Behind the tinted visor of a robot's head, this part carries the head's shells, about 1.4 kg, and a board of red LEDs, and must keep stray light from showing through. It stands on a clamp whose flat top is the datum, with M5 threads at x = ±24 mm; two ear stubs, which hold the shells, end at x = ±130 mm, 49 mm up and level with the clamp, with M5 threads on their axis, and the 150 by 92 mm board sits with its back 97 mm ahead on M3 screws at 138 by 56 mm, centred 54 mm up, with plugs behind it at x = ±44, 60 mm up. At x = ±130 the head's outside is only some 75 mm ahead; 200 a year are made.

One bent sheet can reach clamp, ears and board, and needs no tool at 200 a year. It is laser-cut from 3 mm aluminium with five bends.

A band 84 mm high runs across the front, 90 mm ahead, and back to both ears. Its corners are cut off at 45 degrees, because a square corner at 130 mm out and 90 mm ahead would lie outside the head. From the front a 64 mm wide shelf turns back over the clamp.

The shells' 14 N act at the ears, 90 mm behind the shelf's bend: 1,260 / 96 = 13 MPa. The frame is light and amply strong.

Four 4.2 mm holes take pressed-in standoffs for the board, and two 16 by 22 mm windows let its plugs through. Ear and clamp holes are 5.5 mm. A black coat swallows stray light behind the visor. The band ends 91 mm above the clamp, though, and the visor's opening reaches 103 mm: the frame leaves the top 12 mm unscreened. A band 12 mm higher wouldn't be enough, because someone seated looks up over it into the head. The shells' designer is therefore asked for matt black paint on the inside of both shells, and the band stays 84 mm high.

CAD program (CadQuery, mm):

```python
"""Head frame. Carries the face board and both ears, and screens off most of the light behind the visor; above the band, the shells' black insides swallow it.
z counts from the floor, so the clamp's flat top lies at z = 1394; x and y count from the clamp's middle, and ahead is -Y."""

import math

import cadquery as cq

EAR_Z = 1443
HEAD_X = 144
EAR_STUB = 14
CLEAR = {3: 3.4, 4: 4.5, 5: 5.5, 6: 6.6, 8: 9}  # ISO 273 clearance holes
STANDOFF_D = 4.2
FRAME_T, FRAME_H, FRAME_Y, FRAME_FLAT, SHELF_W, SHELF_Z, CLAMP_SCREWS = 3, 84, -90, 80, 64, 1394, 48
FACE_SCREWS = (138, 56)
FACE_Z = 1448
FACE_PLUG_X = 44
EYE_APEX = (24, 6)


def corners(w, h):
    return [(x * w / 2, y * h / 2) for x in (-1, 1) for y in (-1, 1)]


def wall_block(wing, cheek, flat, front, r):
    """A block with the wall's plan, its bends rounded by r and its back at y = 16."""
    return (
        cq.Workplane("XY", origin=(0, 0, EAR_Z))
        .polyline([(-wing, 16), (-wing, cheek), (-flat, front), (flat, front), (wing, cheek), (wing, 16)])
        .close()
        .extrude(FRAME_H / 2, both=True)
        .edges("|Z and (not >Y)")
        .fillet(r)
    )


def shelf_block(front, bottom, r):
    """A block behind and above the shelf's bend, which is rounded by r."""
    return (
        cq.Workplane("XY", origin=(0, front, bottom))
        .box(SHELF_W, 22 - front, EAR_Z - bottom, centered=(True, False, False))
        .edges("|X and <Y and <Z")
        .fillet(r)
    )


def both_sides(x, y):
    return [(x, y), (-x, y)]


FACE_POSTS = [(x, z + FACE_Z) for x, z in corners(*FACE_SCREWS)]

wing = HEAD_X - EAR_STUB
cheek = FRAME_Y + wing - FRAME_FLAT
mitre = FRAME_T * math.tan(math.radians(45 / 2))

wall = wall_block(wing, cheek, FRAME_FLAT, FRAME_Y, 2 * FRAME_T).cut(
    wall_block(wing - FRAME_T, cheek + mitre, FRAME_FLAT - mitre, FRAME_Y + FRAME_T, FRAME_T)
)
shelf = shelf_block(FRAME_Y, SHELF_Z, 2 * FRAME_T).cut(
    shelf_block(FRAME_Y + FRAME_T, SHELF_Z + FRAME_T, FRAME_T)
)

face = cq.Workplane("XZ", origin=(0, FRAME_Y, 0))
plugs = (
    cq.Sketch()
    .push(both_sides(FACE_PLUG_X, FACE_Z + EYE_APEX[1]))
    .rect(16, 22)
    .reset()
    .vertices()
    .fillet(3)
)
clamp_bores = (
    cq.Workplane("XY", origin=(0, 0, SHELF_Z))
    .pushPoints(both_sides(CLAMP_SCREWS / 2, 0))
    .circle(CLEAR[5] / 2)
    .extrude(8, both=True)
)
ear_bore = cq.Workplane("YZ", origin=(0, 0, EAR_Z)).circle(CLEAR[5] / 2).extrude(HEAD_X, both=True)

result = (
    wall.union(shelf)
    .copyWorkplane(face)
    .pushPoints(FACE_POSTS)
    .circle(STANDOFF_D / 2)
    .cutBlind(-FRAME_T)
    .copyWorkplane(face)
    .placeSketch(plugs)
    .cutBlind(-FRAME_T)
    .cut(clamp_bores)
    .cut(ear_bore)
)
```
